On a folding scooter the outer face of the right-hand hinge plate is bare metal beside the rider's ankle. This part gives it a smooth face.

Measured from the hinge's pivot axis, with angles from the rearward horizontal upward:

- The plate is 4 mm thick, with its rim at 69 mm. Its front edge is a straight line at 130 degrees, offset 17.5 mm ahead of the pivot.
- It has two M2.5 threads, 48.5 mm out, at 140.5 and 31 degrees. The neck moves 1 mm behind the plate, so nothing may come through.
- A 15 mm washer and a screw sit on the pivot, and must stay within reach of a key.
- A lock pin with a 14 mm washer sweeps over the plate from 130 to 50 degrees. Its centre is 64 mm out when new and 62.5 mm when worn.
- Rain, grit and kicks from shoes.
- 40,000 a year.

Nothing loads this cover but shoes, so it is injection-moulded polypropylene, which takes knocks and needs no paint. Its shape is what the moving parts leave free. The worn lock pin's washer reaches in to 55.5 mm, so the cover's rim stops at 53.5 mm. The lower edge is level, 20 mm above the pivot, which leaves the pivot's washer and screw open to a key. The front edge runs parallel to the plate's, 4.5 mm inside it.

The cover is 3.5 mm thick, with sides that lean 3 degrees for the mould and a 0.8 mm round on the outer edge. The screw heads sink into 5.4 mm counterbores, 2 mm deep. That leaves 1.5 mm under the head, so an M2.5 x 5 screw goes 3.5 mm into the 4 mm plate and stays short of the neck.

The part in FreeCAD (millimetres):

```python
"""Right cover."""

from math import acos, asin, cos, degrees, radians, sin, tan

import FreeCAD as App
import Part
from FreeCAD import Vector


def away(r, angle):
    return Vector(r * cos(radians(angle)), r * sin(radians(angle)), 0)


NECK_LEAN = 40
COVER_R, COVER_T, COVER_FOOT, COVER_FRONT, COVER_SEAT = 53.5, 3.5, 20, 13, 1.5
COVER_SCREWS = [away(48.5, 140.5), away(48.5, 31)]


def dome(radius, foot, front, corner, inset, z):
    """A disc about the pivot, cut level at its foot and along the neck at its front.

    Its corners are rounded, and its whole outline is drawn in by inset.
    """
    lean = radians(NECK_LEAN)
    # The centres of the corner arcs
    radius, foot, front = radius - corner, foot + corner, front - corner
    back_angle = degrees(asin(foot / radius))
    top_angle = NECK_LEAN + degrees(acos(-front / radius))
    neck_angle = NECK_LEAN + 180
    front_foot = Vector(-(front + foot * sin(lean)) / cos(lean), foot, 0)
    back_foot = away(radius, back_angle)
    front_top = away(radius, top_angle)

    r = corner - inset

    def arc(centre, size, start, end):
        points = [centre + away(size, a) for a in (start, (start + end) / 2, end)]
        return Part.Arc(*points).toShape()

    def segment(start, end, angle):
        return Part.LineSegment(start + away(r, angle), end + away(r, angle)).toShape()

    outline = Part.Wire([
        arc(front_foot, r, neck_angle, 270),
        segment(front_foot, back_foot, 270),
        arc(back_foot, r, -90, back_angle),
        arc(Vector(0, 0, 0), radius + r, back_angle, top_angle),
        arc(front_top, r, top_angle, neck_angle),
        segment(front_top, front_foot, neck_angle),
    ])
    outline.translate(Vector(0, 0, z))
    return outline


def make_left_cover():
    base = dome(COVER_R, COVER_FOOT, COVER_FRONT, 4, 0, 0)
    top = dome(COVER_R, COVER_FOOT, COVER_FRONT, 4, COVER_T * tan(radians(3)), COVER_T)
    cover = Part.makeLoft([base, top], True, True)
    rim = [e for e in cover.Edges if e.BoundBox.ZMin > COVER_T / 2]
    cover = cover.makeFillet(0.8, rim)
    for screw in COVER_SCREWS:
        hole = Part.makeCylinder(1.5, COVER_T + 2, screw - Vector(0, 0, 1))
        head = Part.makeCylinder(2.7, COVER_T, screw + Vector(0, 0, COVER_SEAT))
        cover = cover.cut(hole.fuse(head))
    return cover


result = make_left_cover().mirror(Vector(0, 0, 0), Vector(0, 0, 1))
Part.show(result)
```
